- Carries a motor's rotor and drives three planet gears. 4,000 a year.
- Datum: z = 0 at the lower face of the lower bearing, z upward.
- Two 6900 bearings (10 x 22 x 6) fill z = 0 to 12. A DIN 471 circlip, 10 x 1, holds them from below.
- The rotor's hub, bored 12, is pressed on from below and sits at z = 15.5 to 24.5.
- A fixed plate with an 18 mm hole lies at z = 25.3 to 26.5.
- Planets: 36 teeth, module 0.8, 20 degrees, axes at 21.6 radius, teeth from z = 26.6 to 35.0. The shaft must turn six times for each turn of their carrier, inside a fixed ring of 90 teeth.
- The carrier turns above z = 38.5.
- An encoder magnet's holder has a stem of 4.95 x 5, glued into the lower end; its shoulder sits at z = -2.
- Torque 1.2 N m, 2 N m peak, both ways, at 360 rpm, in grease at the teeth.

A 6:1 ratio with a 90-tooth ring needs an 18-tooth sun, and I cut it on the shaft itself. Its root is 12.4 mm across, so a separate gear on a 10 mm seat would keep only 1.2 mm under the teeth.

The shaft is turned from 16MnCr5 bar, hobbed, case-hardened at the teeth and ground for the bearings. At peak each planet takes 2 / (3 x 0.0072) = 93 N.

Diameters grow upward, so everything goes on from below: 10 mm for the bearings, an 11.6 mm shoulder above them, then a knurled 12.04 mm seat that grips the hub's 12 mm bore. That seat runs up to the teeth and stays under their root, so the hob runs out freely. The sun's 16 mm tips clear the plate's hole by 1 mm all round.

Below, a 9.6 mm groove takes the circlip. A 5 mm hole, 5.5 deep, takes the magnet holder's stem and leaves 2.3 mm of wall under the groove.

The part in build123d (millimetres):

```python
"""Rotor shaft. The brief's z = 0, the lower face of the lower bearing, is z = 53 here."""

import math
from build123d import *

JOINT_Z = 75.3
REGISTER_H = 3
ROTOR_BEARING = (10, 22, 6)
ROTOR_BEARING_Z = 53
ROTOR_SHAFT_Z = 51
STEM_D = 5
STEM_L = 5
MODULE = 0.8
SUN_TEETH = 18
BACKLASH = 0.06
WEAR_T = 1.21
RING_GEAR_H = 9
WEAR_Z = JOINT_Z + REGISTER_H
GEAR_Z = WEAR_Z + WEAR_T
PRESS = 0.04
UP = (Align.CENTER, Align.CENTER, Align.MIN)
CUT = Mode.SUBTRACT
FLIP = Rot(180, 0, 0)


def lean(height, degrees):
    return height * math.tan(math.radians(degrees))


def polar(radius, degrees):
    return radius * math.cos(math.radians(degrees)), radius * math.sin(math.radians(degrees))


def section(*points):
    """Half section (radius, height) of a round piece."""
    with BuildSketch(Plane.XZ) as half:
        Polygon(*points, align=None)
    return half.sketch


def boss(d, root, tip, draft=1.0, mode=Mode.ADD):
    """A round boss, or a cored hole, d across at the height tip and widening toward root."""
    wide = d / 2 + lean(abs(tip - root), draft)
    with Locations((0, 0, min(root, tip))):
        if draft:
            Cone(*((wide, d / 2) if root < tip else (d / 2, wide)), abs(tip - root), align=UP, mode=mode)
        else:
            Cylinder(d / 2, abs(tip - root), align=UP, mode=mode)


def bore(d, z0, z1):
    boss(d, z0, z1, 0, CUT)


def drilled(d, mouth, end):
    """A blind hole from the height mouth to end, with the drill's point."""
    bore(d, mouth, end)
    point = lean(d / 2, 31)
    with Locations(Pos(0, 0, end) if end > mouth else Pos(0, 0, end) * FLIP):
        Cone(d / 2, 0, point, align=UP, mode=CUT)


def spur(teeth, tip, root, thin):
    """Involute outline with a tooth on +x; tip and root count in modules from the pitch circle."""
    pitch = MODULE * teeth / 2
    base, outer, inner = pitch * math.cos(math.radians(20)), pitch + tip * MODULE, pitch - root * MODULE
    involute = lambda r: math.degrees(math.tan(a := math.acos(min(base / r, 1))) - a)
    half = lambda r: 90 / teeth - math.degrees(thin / 2 / pitch) + involute(pitch) - involute(r)
    start = max(base, inner)
    with BuildLine() as tooth:
        for s in (-1, 1):
            ThreePointArc(*(polar(r, s * half(r)) for r in (start, pitch, outer)))
            if start > inner:
                Line(polar(inner, s * half(start)), polar(start, s * half(start)))
        Line(polar(outer, -half(outer)), polar(outer, half(outer)))
        Line(polar(inner, half(start)), polar(inner, 360 / teeth - half(start)))
    with BuildSketch() as outline:
        add(Face(Wire([edge.rotate(Axis.Z, 360 * i / teeth) for i in range(teeth) for edge in tooth.edges()])))
    return outline.sketch


ROTOR_BOSS_TOP = ROTOR_BEARING_Z + 2 * ROTOR_BEARING[2]
RING_GEAR_TOP = GEAR_Z + RING_GEAR_H
SUN_Z = GEAR_Z + 0.5
HUB_Z = 68.5
ROTOR_SHAFT_OUTSIDE = [(4.8, ROTOR_SHAFT_Z), (5, ROTOR_SHAFT_Z + 0.2), (5, ROTOR_BOSS_TOP), (5.8, ROTOR_BOSS_TOP), (5.8, HUB_Z - 1), (6 + PRESS / 2, HUB_Z), (6 + PRESS / 2, SUN_Z)]  # the hub's seat is knurled

with BuildPart() as shaft:
    revolve(section((0, ROTOR_SHAFT_Z), *ROTOR_SHAFT_OUTSIDE, (0, SUN_Z)), Axis.Z)
    extrude(Pos(0, 0, SUN_Z) * spur(SUN_TEETH, 1, 1.25, BACKLASH), RING_GEAR_TOP - SUN_Z, dir=(0, 0, 1))
    revolve(section((4.8, ROTOR_BEARING_Z - 1.1), (6, ROTOR_BEARING_Z - 1.1), (6, ROTOR_BEARING_Z), (4.8, ROTOR_BEARING_Z)), Axis.Z, mode=CUT)  # DIN 471 groove
    drilled(STEM_D, ROTOR_SHAFT_Z, ROTOR_SHAFT_Z + STEM_L + 0.5)

result = shaft.part
```
